Two identical eyes go into the head of a dinosaur toy, one on each side, which makes 200,000 a year. Each looks out through an oval hole that measures 6.2 × 4.2 mm at the head's inner seat and narrows to 6.0 × 4.0 mm over the next 7 mm outward. The skin's surface is about 5 mm outboard of the seat. The head's inside is open while the eyes are fitted. A child who digs at an eye with a fingernail, or drops the toy, must not get it out.

Fitted from outside, an eye would hang on its glue alone. This one goes in from inside, and its flange of 7.6 × 5.6 mm can't follow through the hole. Cement then only keeps it from falling inward.

The plug is an oval of 6 × 4 mm that shrinks by 3% over 4.5 mm. It follows the hole's taper and also serves as draft. A rounded cap brings the total to 6.15 mm above the flange, so about a millimetre stands proud of the skin and catches the light.

Dark red PS gives a glossy eye at little cost. A solid plug this thick would sink at the visible cap, so a slot of 3.6 × 1.6 mm is cored from the back, up to the foot of the cap. It leaves walls of 1.0 to 1.2 mm, thinnest beside the slot's round ends. Everything draws in one direction: cap in the cavity, slot on the core.

The part in build123d (millimetres):

```python
"""Eye."""

from build123d import *

EYE = (3, 2)
EYE_PLUG = 4.5

with BuildPart() as eye:
    for stretch in (((0, 1), (EYE_PLUG, 0.97)), ((EYE_PLUG, 0.97), (EYE_PLUG + 0.8, 0.8), (EYE_PLUG + 1.4, 0.5), (EYE_PLUG + 1.65, 0.2))):
        for up, share in stretch:
            with BuildSketch(Plane.XY.offset(up)):
                Ellipse(EYE[0] * share, EYE[1] * share)
        loft()
    with BuildSketch():  # flange and core
        Ellipse(EYE[0] + 0.8, EYE[1] + 0.8)
    extrude(amount=-1)
    with BuildSketch(Plane.XY.offset(-1)):
        SlotOverall(2 * EYE[0] - 2.4, 2 * EYE[1] - 2.4)
    extrude(amount=EYE_PLUG + 1, taper=1, mode=Mode.SUBTRACT)

result = eye.part
```
